In a drone's camera mount this part hangs from the yaw motor and carries the roll motor behind the camera. 100,000 a year.

Datum: where the axes meet; x forward, y left, z up.
- Yaw motor: 19 mm across, output face down at z 20.7. Its case, from z 22.9 up, stays with the plate above it, which is at z 28.4.
- Roll motor: 19 mm across, axis along x, back at x -24.7; its fixed case reaches forward to x -19.2.
- Both: three M1.6 threads at radius 6.
- Thirty 0.3 mm wires come down the yaw shaft and enter the roll shaft from behind. They must not rub or stand proud under the motor. A soft bush with a 2.6 mm bore, made for a 4 mm hole, lines their way into the roll motor.
- The next arm's cup turns ahead of x -19.7. Its stop lug, radius 10.1 to 11.6, reaches back to x -20.6 and spans -7° to 8° from y toward z. Roll works to 35° and must stop just beyond, left side up.
- Under the yaw motor the camera and the next arm swing up to z 18.6.
- A wall stands 33.6 mm behind the yaw axis; the wires' loop and the cap glued over it need 4.4 mm.
- Peak torque 10 mN·m; stiffness and low mass matter.

Two motors at right angles ask for an elbow with a cup at each end. The cups close round the motors' rims with a little play, and countersunk M1.6 screws through the 1.8 mm floors centre and hold them. The upper cup turns 0.25 mm clear of the yaw motor's case where that begins. Its rim stays 2.7 mm under the plate, and its floor 0.3 mm above what swings below. The rear cup ends at x -26.5, which leaves room for the wires' loop.

A neck 12 to 13 mm wide joins them. Where it leaves the upper cup it is 3 mm thick, but only 1.1 mm under the wires' groove. Die-cast aluminium A380 gives a stiff, light piece in one shot; only the screw and cable holes are drilled.

The wires lie as two layers of fifteen, 4.5 x 0.6 mm, so a groove 4.8 mm wide and 0.85 mm deep takes them under the yaw motor and along the neck. They enter the roll motor through a 4 mm hole, where the bush keeps them off the metal's edge.

A lug on the rear cup's rim, 0.9 mm high and at the same radius as the next arm's, starts at 45°. The other lug ends at 8°, so they meet after 37° of roll.

The part in build123d (millimetres):

```python
"""Yaw arm."""

import functools
import math
from build123d import *

DRAFT = 0.6  # degrees, tall walls
CAST_DRAFT = 3  # degrees, inside faces of die castings
SHUT_OFF = 3  # degrees, edges along which a mould's halves shut on each other
GM_LENGTH = 7.7
GM_SCREW_R = 6
GM_SCREWS = (30, 150, 270)
CUP_FLOOR, CUP_R = 1.8, 9.75
YAW_CUPS = (5, 3.8)
LUG_ANGLE = 45
LUG_ARC = 15
LUG_R, LUG_HEIGHT = (10.1, 11.6), 0.9
ROLL_FACE, YAW_FACE = -17, 20.7  # output faces of the roll and yaw motors
CABLE_HOLE = 4
CABLE_WAY = 4.8
CABLE_GROOVE = 0.85


def tan(degrees):
    return math.tan(math.radians(degrees))


def polar(r, degrees):
    return r * math.cos(math.radians(degrees)), r * math.sin(math.radians(degrees))


def rect(x0, x1, y0, y1, r=0):
    return [(x0, y0, r), (x1, y0, r), (x1, y1, r), (x0, y1, r)]


def outline(points, inset=0.0):
    """A closed wire through (x, y, corner radius), moved inward by inset."""
    if sum(a[0] * b[1] - b[0] * a[1] for a, b in zip(points, points[1:] + points[:1])) < 0:
        points = points[::-1]
    n, at, corners = len(points), [Vector(x, y) for x, y, _ in points], []
    for k, (_, _, r) in enumerate(points):
        a, b = (at[k] - at[k - 1]).normalized(), (at[(k + 1) % n] - at[k]).normalized()
        turn = math.atan2(a.cross(b).Z, a.dot(b))
        place = at[k] + Vector(-a.Y - b.Y, a.X + b.X) * (inset / (1 + a.dot(b)))
        radius = max(r - math.copysign(1, turn) * inset, 0.2) if r else 0
        corners.append((place, a, b, abs(turn), radius * math.tan(abs(turn) / 2)))
    share = [min(1, ((c[0] - d[0]).length - 0.03) / (c[4] + d[4] + 1e-9)) for c, d in zip(corners, corners[1:] + corners[:1])]
    edges, ends = [], []
    for k, (place, a, b, turn, reach) in enumerate(corners):
        reach *= min(share[k], share[k - 1])
        ends.append((place - a * reach, place + b * reach, reach and place + (b - a).normalized() * reach * math.tan(turn / 4)))
    for (start, end, middle), following in zip(ends, ends[1:] + ends[:1]):
        if isinstance(middle, Vector):
            edges.append(Edge.make_three_point_arc(start, middle, end))
        edges.append(Edge.make_line(end, following[0]))
    return Wire(edges)


def layers(points, *levels, at=Plane.XY, ruled=True):
    """A solid through the outline at each (height, inset)."""
    return Solid.make_loft([at.offset(z) * outline(points, inset) for z, inset in levels], ruled)


def prism(points, z0, z1, draft=DRAFT, inset=0.0, at=Plane.XY):
    """The outline at z0, drawn to z1 with its walls leaning in by draft (out, if negative)."""
    if not draft:
        return Solid.extrude(at.offset(z0) * Face(outline(points, inset)), at.z_dir * (z1 - z0))
    return layers(points, (z0, inset), (z1, inset + abs(z1 - z0) * tan(draft)), at=at)


def peg(d, z0, z1, place=(0, 0), draft=DRAFT, at=Plane.XY):
    """A boss or hole of diameter d at z0 that tapers toward z1."""
    base = Plane(at.from_local_coords((*place, z0)), at.x_dir, at.z_dir * math.copysign(1, z1 - z0))
    height = abs(z1 - z0)
    return Solid.make_cone(d / 2, d / 2 - height * tan(draft), height, base) if draft else Solid.make_cylinder(d / 2, height, base)


def turned(profile, at=Plane.XY):
    """A solid of revolution from (radius, height) or (radius, height, corner radius)."""
    face = Plane.XZ * Face(outline([(*p, 0)[:3] for p in profile]))
    return at.location * Solid.revolve(face, 360, Axis.Z)


def cut(*shapes):
    add(list(shapes), mode=Mode.SUBTRACT)


ALONG_X = Plane.YZ  # outlines in (y, z)
ALONG_Y = Plane((0, 0, 0), (0, 0, 1), (0, 1, 0))  # outlines in (z, x)


def gm_screws():
    return [polar(GM_SCREW_R, a) for a in GM_SCREWS]


YAW_MOTOR = Plane((0, 0, YAW_FACE), (0, 1, 0), (0, 0, 1))
ROLL_MOTOR = Plane((ROLL_FACE, 0, 0), (0, 1, 0), (-1, 0, 0))


def motor_holes(at, face, way, cable=True):
    """Holes for three ISO 7046 M1.6 screws and the cable, through a floor that lies from face toward way."""
    head = face + way * CUP_FLOOR
    seat = turned([(0, face - way), (0.9, face - way), (0.9, head - way * 0.95), (1.8, head - way * 0.05), (1.8, head + way * 0.2), (0, head + way * 0.2)])
    return [at.location * Pos(*p) * seat for p in gm_screws()] + [peg(CABLE_HOLE, face - way, head + way * 0.2, draft=0, at=at)] * cable


def cup(at, face, way, depth, r, taper=0.25, corner=0.9):
    """Solid and room of a cup whose floor's inside lies at face; it opens toward way."""
    outside = turned([(0, face - way * CUP_FLOOR), (r - taper, face - way * CUP_FLOOR, corner), (r, face + way * depth), (0, face + way * depth)], at)
    return outside, turned([(0, face), (CUP_R - 0.1, face, 0.3), (CUP_R + (depth + 1) * tan(2.5) - 0.1, face + way * (depth + 1)), (0, face + way * (depth + 1))], at)


ROLL_BACK, NECK_Z = ROLL_FACE - GM_LENGTH - CUP_FLOOR, YAW_FACE - CUP_FLOOR + 0.6
ROLL_RIM = ROLL_FACE - GM_LENGTH + YAW_CUPS[1]
YAW_NECK = [(8, ROLL_BACK + 0.3, 0), (NECK_Z + 3, ROLL_BACK + 0.5, 4), (NECK_Z + 3, -8, 0), (NECK_Z, -8, 0), *((z, ROLL_RIM + z * tan(SHUT_OFF), r) for z, r in ((NECK_Z, 2), (8, 0)))]  # (z, x)


def yaw_groove():
    """Takes the harness from the motor's shaft through the cup's wall and along the neck."""
    floor, neck = YAW_FACE - CABLE_GROOVE, NECK_Z + 3 - CABLE_GROOVE
    ramp = prism([(floor, 5, 0), (floor, -9.5, 1), (neck, -13, 2), (neck, -30, 0), (30, -30, 0), (30, 5, 0)], -3, 3, 0, at=ALONG_Y)
    return ramp & prism(rect(ROLL_BACK - 2, 1.5, -CABLE_WAY / 2, CABLE_WAY / 2, 0.7), floor - 0.1, 29, -2)


def stop_lug(rim, way, start):
    """On the rim of a cup of the roll motor. Two such lugs stop the roll with the left side up, before the harness winds."""
    corners = zip((*LUG_R, *LUG_R[::-1]), (start, start, start + LUG_ARC, start + LUG_ARC))
    return prism([(*polar(r, a), 0.3) for r, a in corners], rim - way * 0.1, rim + way * LUG_HEIGHT, CAST_DRAFT, at=ALONG_X)


@functools.cache
def make_yaw_arm():
    top, top_room = cup(YAW_MOTOR, 0, 1, YAW_CUPS[0], 11, -0.2, 0.5)
    rear, rear_room = cup(ROLL_MOTOR, GM_LENGTH, -1, YAW_CUPS[1], 12)
    with BuildPart() as arm:
        add([top, rear, prism(YAW_NECK, -8, 8, 0, at=ALONG_Y) & prism(rect(-30, 0, -6.5, 6.5), 7, 25, 2)])
        add(stop_lug(ROLL_RIM, 1, LUG_ANGLE))
        cut(top_room, rear_room, *motor_holes(YAW_MOTOR, 0, -1, False), *motor_holes(ROLL_MOTOR, GM_LENGTH, 1))
        cut(yaw_groove())
    return arm.part


result = make_yaw_arm()
```
